- Closes the rear of a servomotor over its control board and carries the connectors. Datum: shaft axis at the housing's rear face; z rearwards, Y up.
- Housing: guide ring 49 mm across, 4.3 high; a 1 mm cord seal round the mouth, standing 0.25 proud. M3 screws at ±(24.8, 24.8). Tie screw heads, 5.5 across and 3 high, at (∓24.8, ±24.8).
- Inside: board 46 mm square with 9 mm cut corners from z 5; wire loops to z 40 on the +X side and to z 36.5 on the −X side.
- Top: connector base 25 square on a flat at y 27.1, centre z 24; four M2.5 screws at ±8.5, reaching 4.2 deep; 15 mm hole for a bushing.
- +X side: bus connector, M14 × 1, flange 20 across, on a flat at x 26.9, z 34.8.
- Rear face: M6 earth screw, 8 mm of thread.
- Body within 58 mm square and z 55; IP65; 12,000 a year.

This is a deep box with local thick spots, which suits die casting in A380. The die draws it along the shaft, with 1.25° of draft inside and out, and 0.7° in the corner cuts. Mouth and connector seats are machined, then it is painted, with the threads, the mouth's face and the face round the earth hole masked: paint there would cut the earth off from the housing.

The mouth is 49.5 mm square inside and slides over the guide ring with about 0.2 mm a side. Side walls are 3.45 mm, the back 2.7 mm. Pads inside thicken the wall behind both connectors to about 4.4 mm, enough for the M2.5 screws and for four turns of M14 × 1.

All four corners are cut back. On one diagonal the cut leaves ears 3.3 mm thick for the cover's screws. On the other it runs out at the rim and clears the tie screws' heads by 1.1 mm, so the motor stays clamped while the cover is off.

The earth hole is blind, in a boss that reaches inwards, so it cannot leak.

CAD program (CadQuery, mm):

```python
"""Rear cover."""

import math
import cadquery as cq

FLANGE_L, STACK_L, HOUSING_L, COVER_L = 16, 50, 24.5, 50
HOUSING_Z = FLANGE_L + STACK_L
COVER_Z = HOUSING_Z + HOUSING_L
SCREW_XY = 24.8  # two tie screws on one diagonal, the cover's two screws on the other
BOSS_DRAFT = 3
BLEND = 0.55
TIE_HOLE = 3.4
TAP_DRILL = {2.5: 2.05, 3: 2.5, 5: 4.2, 6: 5, 14: 13}
COVER_SIDE, COVER_CORNER, COVER_DRAFT, COVER_EDGE = 56.4, 3.6, 1.25, 0.6
EAR_T, RELIEF_XY, RELIEF_R, RELIEF_DRAFT = 3.3, 20.9, 3.8, 0.7
EARTH_AT, EARTH_M, EARTH_SINK = (-10.5, 11.5), 6, 7
EARTH_THREAD = 8
EARTH_DRILLED = 10
EARTH_BOSS_D = 11
EARTH_BOSS_L = 13.2
COVER_INSIDE, COVER_BACK, RELIEF_WALL, COVER_PAD, MOUTH_STOCK = 49.5, 2.7, 2.5, 1.5, 0.7
ROOM_R = 2
TWIN_Z, TWIN_SEAT_Y, TWIN_SEAT_W, TWIN_SEAT_R = 114.5, 27.1, 26.4, 3.4
BASE_W = 25
TWIN_HOLE = 15
BASE_SCREW_XY = 8.5
BASE_M = 2.5
M12_Z, M12_SEAT_X, M12_SEAT_D = 125.3, 26.9, 21
M12_M = 14


def tan(degrees):
    return math.tan(math.radians(degrees))


def corners(xy):
    return [(xy, xy), (-xy, xy), (-xy, -xy), (xy, -xy)]


def level(z):
    return cq.Workplane("XY", origin=(0, 0, z))


EARS = corners(SCREW_XY)[::2]


def rounded(width, height, radius):
    """A rectangle with round corners."""
    return cq.Sketch().rect(width, height).vertices().fillet(radius)


def turned(*profile):
    """A solid of revolution about Z through (radius, z) corners."""
    return cq.Workplane("XZ").polyline(profile).close().revolve(360, (0, 0, 0), (0, 1, 0))


def tapped(m, thread, depth, sink):
    """A blind tapped hole from z = 0 downward, with a countersink of that diameter."""
    core = TAP_DRILL[m] / 2
    mouth = [(sink / 2, 0), (m / 2, (m - sink) / 2)]
    return turned((0, 0), *mouth, (m / 2, -thread), (core, -thread), (core, -depth), (0, -depth - core / tan(59)))


def cored(d, depth):
    """A core pin from z = 0 downward."""
    pin = turned((0, 0), (d / 2, 0), (d / 2 - depth * tan(BOSS_DRAFT), -depth), (0, -depth))
    return pin.faces("<Z").edges().fillet(BLEND)


def side_plane(x, z):
    """On the +X side: its x runs to the front, its y up."""
    return cq.Plane(origin=(x, 0, z), xDir=(0, 0, -1), normal=(1, 0, 0))


def top_plane(y, z):
    """On the top: its x is the motor's, its y runs to the front."""
    return cq.Plane(origin=(0, y, z), xDir=(1, 0, 0), normal=(0, 1, 0))


def mouth_outline():
    """The cover's inside at its mouth, with the walls of the four reliefs"""
    side = COVER_INSIDE / 2 - ROOM_R
    radius = RELIEF_R + RELIEF_WALL + ROOM_R
    centre = RELIEF_XY + RELIEF_R
    end = centre - math.sqrt(radius**2 - (centre - side) ** 2)
    mid = centre - radius / math.sqrt(2)
    return (
        level(-MOUTH_STOCK)
        .moveTo(side, -end)
        .lineTo(side, end)
        .threePointArc((mid, mid), (end, side))
        .lineTo(-end, side)
        .threePointArc((-mid, mid), (-side, end))
        .lineTo(-side, -end)
        .threePointArc((-mid, -mid), (-end, -side))
        .lineTo(end, -side)
        .threePointArc((mid, -mid), (side, -end))
        .close()
        .offset2D(ROOM_R)
    )


def cover_room():
    """The cover's inside"""
    floor = COVER_L - COVER_BACK
    inside = COVER_INSIDE / 2
    room = mouth_outline().extrude(floor + MOUTH_STOCK, taper=COVER_DRAFT)
    room = room.faces(">Z").edges().fillet(BLEND)
    # Pads behind both connectors, and the boss of the earth screw
    for turn, width, centre in ((0, M12_SEAT_D, M12_Z), (90, BASE_W, TWIN_Z)):
        length = floor - (centre - COVER_Z - width / 2)
        pad = (
            level(floor)
            .placeSketch(rounded(10, width + 2, 1.5))
            .extrude(-length, taper=COVER_DRAFT)
            .translate((inside - floor * tan(COVER_DRAFT) - COVER_PAD + 5, 0, 0))
            .rotate((0, 0, 0), (0, 0, 1), turn)
        )
        room = room.cut(pad)
    room = room.cut(cored(EARTH_BOSS_D + 1, EARTH_BOSS_L - COVER_BACK).translate((*EARTH_AT, floor)))
    boss_root = room.faces(">Z").val().innerWires()[0].Edges()
    return room.newObject(boss_root).fillet(BLEND)


def cover_casting():
    casting = (
        cq.Workplane("XY")
        .placeSketch(rounded(COVER_SIDE, COVER_SIDE, COVER_CORNER))
        .extrude(COVER_L, taper=COVER_DRAFT)
    )
    # Reliefs for the four corner screws; those of the tie screws run out at the rim, the others leave an ear
    outline = rounded(20, 20, RELIEF_R)
    relief = level(EAR_T).placeSketch(outline).extrude(COVER_L, taper=-RELIEF_DRAFT)
    for x, y in corners(RELIEF_XY + 10):
        casting = casting.cut(relief.translate((x, y, 0)))
    casting = casting.faces(">Z").edges().chamfer(COVER_EDGE)
    run_out = level(EAR_T).placeSketch(outline).extrude(-EAR_T - MOUTH_STOCK, taper=RELIEF_DRAFT)
    for x, y in corners(RELIEF_XY + 10)[1::2]:
        casting = casting.cut(run_out.translate((x, y, 0)))
    return casting.cut(cover_room())


cover = cover_casting()
cover = cover.copyWorkplane(level(EAR_T)).pushPoints(EARS).hole(TIE_HOLE, EAR_T)
cover = cover.cut(tapped(EARTH_M, EARTH_THREAD, EARTH_DRILLED, EARTH_SINK).translate((*EARTH_AT, COVER_L)))

# Seat of the twin connector
top = cq.Workplane(top_plane(TWIN_SEAT_Y, TWIN_Z - COVER_Z))
cover = (
    cover.copyWorkplane(top)
    .placeSketch(rounded(TWIN_SEAT_W, TWIN_SEAT_W, TWIN_SEAT_R))
    .cutBlind(2)
    .pushPoints([(0, 0)])
    .hole(TWIN_HOLE, 7)
    .pushPoints(corners(BASE_SCREW_XY))
    .hole(BASE_M, 7)
)

# Seat of the M12 connector
side = cq.Workplane(side_plane(M12_SEAT_X, M12_Z - COVER_Z))
cover = (
    cover.copyWorkplane(side)
    .circle(M12_SEAT_D / 2)
    .cutBlind(2)
    .pushPoints([(0, 0)])
    .hole(M12_M, 7)
)

result = cover
```
